Three slides of a laboratory imager each find their home when a flag darkens a slotted optical switch. One flag design should serve all three, 180 a year in total. It is held by a single M3 screw, which is the datum. The switch's slot is 4 mm wide, centred on a plane 0.5 mm off the mounting face; its mouth lies 4 to 5.5 mm from the screw's axis and its floor 11.5 to 13 mm, depending on the slide. At the end stop the screw has passed the beam by 5.5 mm on the first slide, is level with it on the second and has passed it by 1 mm on the third. The beam must go dark at least 5 mm before the stop and stay dark to 2 mm beyond it. The flag may be mounted either way round.

The flag carries no load; it only has to be opaque, flat and stay so beside a wet stage. Laser-cut 304 sheet, 1 mm thick, does that without paint and leaves 1.5 mm of air on each side in the slot.

Its length along the travel follows from the three stops. The first slide needs 7.5 mm behind the screw. The other two need up to 5 mm ahead and 3 behind. A plate that reaches 8 mm to one side of the screw and 4 to the other covers all of them, turned round for the first slide.

It reaches 10 mm toward the switch. That is at least 4.5 mm into the slot, and 1.5 mm short of the nearest floor. A 3.4 mm hole clears the screw, the corners have a radius of 1 mm, and tumbling takes off the burr.

CAD program (CadQuery, mm):

```python
"""Home vane."""

import cadquery as cq

VANE_EDGES = (-8, 4)
VANE_T = 1
VANE_HEAD = 3.5
VANE_REACH = 10
CLEAR = {2.5: 2.9, 3: 3.4, 4: 4.5, 5: 5.5}


def span(xs, ys, height, radius=0):
    """A plate between two pairs of coordinates, standing on the XY plane."""
    size = abs(xs[1] - xs[0]), abs(ys[1] - ys[0])
    plate = (
        cq.Workplane("XY")
        .center(sum(xs) / 2, sum(ys) / 2)
        .rect(*size)
        .extrude(height)
    )
    return plate.edges("|Z").fillet(radius) if radius else plate


vane = span((-VANE_HEAD, VANE_REACH), VANE_EDGES, VANE_T, 1).cut(
    cq.Workplane("XY").circle(CLEAR[3] / 2).extrude(VANE_T)
)

result = vane
```
